Needed: 4,000 a year of the stub shaft that carries one side of a camera's tilting head and turns it. Distances run outward along the tilt axis from the face of the steel cradle that holds the lens.

- Cradle: 12 mm hole in a 1.7 mm cheek, three M2 threads and one 2 mm dowel hole at 10.3 radius: threads at 90°, 210° and 330°, dowel at 270°
- Head's plastic shell: inside 4.5 out, with a 15.3 mm hole round the axis
- 6801 bearing, 12 x 21 x 5, from 13.5 to 18.5; inner ring 14.9 across
- Belt pulley in glass-filled nylon: hub from 18.5 to 23.5, hole 11.74 with flats 6.94 apart, held by an M4 screw and washer
- Torque up to 3 N m when a hand forces the head onto its stop, and no backlash
- Side push on the head: 50 N

A stepped round part with one tapped end is turned, here in free-cutting steel.

A pilot of 11.95 centres it in the cradle, and a flange 27 x 2.5 takes three M2 screws. The screws only clamp. The 2 mm dowel carries the torque: 3 N m at 10.3 mm is 291 N, or 93 MPa in shear. Its hole is reamed to size through flange and cradle together, once the screws are tight, so the dowel sits in both without play. Flange and screw heads together stay inside the shell.

The shoulder is 14.5 across, so it passes the shell's hole and touches only the bearing's inner ring. The journal is 11.99. It ends 0.2 short of the bearing's outer face, so the pulley clamps the ring and not the steel.

Two milled flats, 7.0 apart, press into the hub with 0.06 of grip, which removes backlash. At 3 N m they load the nylon with about 40 MPa at their edges. The M4 thread is 9 deep.

CAD program (CadQuery, mm):

```python
"""Drive trunnion."""

import math
import cadquery as cq

PULLEY_FACE = 7
PULLEY_FLANGE = 1
PULLEY_GAP = 1
CAST_WALL = 2.5
ARM_Y = 40
DOWEL = (2, 5)
TILT_BEARING, BEARING_LIP = (12, 21, 5, 14.9), 1.5  # 6801: bore, outside, width, over the inner ring
TRUNNION_FLANGE = (27, 2.5)
TRUNNION_PCR = 10.3
TRUNNION_SHOULDER = 14.5
TRUNNION_PILOT = 1.8
TRUNNION_JOURNAL, TRUNNION_END, TRUNNION_FLATS, TRUNNION_TAP = 11.99, 11.8, 7, (4, 9, 12)
CRADLE_Y = 28


def polar(r, angle):
    return r * math.cos(math.radians(angle)), r * math.sin(math.radians(angle))


TRUNNION_SCREWS = [polar(TRUNNION_PCR, a) for a in (90, 210, 330)]
DOWEL_AT = polar(TRUNNION_PCR, 270)
TRUNNION_SEAT = ARM_Y + BEARING_LIP - CRADLE_Y  # from the cradle to the bearing
TRUNNION_STEP = TRUNNION_SEAT + TILT_BEARING[2] - 0.2
TRUNNION_L = ARM_Y + CAST_WALL + PULLEY_GAP + PULLEY_FLANGE + PULLEY_FACE - CRADLE_Y - 0.2


def trunnion_profile(seat=TRUNNION_SEAT):
    """Pilot, flange, shoulder and journal, from the cradle outward."""
    (flange, thick), journal = TRUNNION_FLANGE, TRUNNION_JOURNAL / 2
    return [(journal - 0.32, -TRUNNION_PILOT), (journal - 0.02, 0.3 - TRUNNION_PILOT), (journal - 0.02, 0), (flange / 2, 0), (flange / 2, thick),
            (TRUNNION_SHOULDER / 2, thick), (TRUNNION_SHOULDER / 2, seat), (journal, seat)]


journal, end, step = TRUNNION_JOURNAL / 2, TRUNNION_END / 2, TRUNNION_STEP
thread, tapped, drilled = TRUNNION_TAP

flats = (
    cq.Workplane("XY", origin=(0, 0, step))
    .pushPoints([(0, side * (TRUNNION_FLATS / 2 + 2)) for side in (-1, 1)])
    .box(TRUNNION_SHOULDER, 4, TRUNNION_L, centered=(True, True, False))
)

trunnion = (
    cq.Workplane("XZ")
    .polyline([(0, -TRUNNION_PILOT), *trunnion_profile(), (journal, step - 0.3), (end, step),
               (end, TRUNNION_L - 0.3), (end - 0.3, TRUNNION_L), (0, TRUNNION_L)])
    .close()
    .revolve(360, (0, 0), (0, 1))
    .cut(flats)
)
trunnion = (
    trunnion
    .copyWorkplane(cq.Workplane("XY", origin=(0, 0, TRUNNION_L)))
    .pushPoints([(0, 0)])
    .hole(thread, tapped)
    .copyWorkplane(cq.Workplane("XY", origin=(0, 0, TRUNNION_L)))
    .pushPoints([(0, 0)])
    .hole(3.3, drilled)
)
trunnion = (
    trunnion
    .copyWorkplane(cq.Workplane("XY", origin=(0, 0, TRUNNION_FLANGE[1])))
    .pushPoints(TRUNNION_SCREWS)
    .hole(2.4, TRUNNION_FLANGE[1])
    # a dowel carries the torque into the cradle
    .copyWorkplane(cq.Workplane("XY", origin=(0, 0, TRUNNION_FLANGE[1])))
    .pushPoints([DOWEL_AT])
    .hole(DOWEL[0], TRUNNION_FLANGE[1])
)

result = trunnion
```
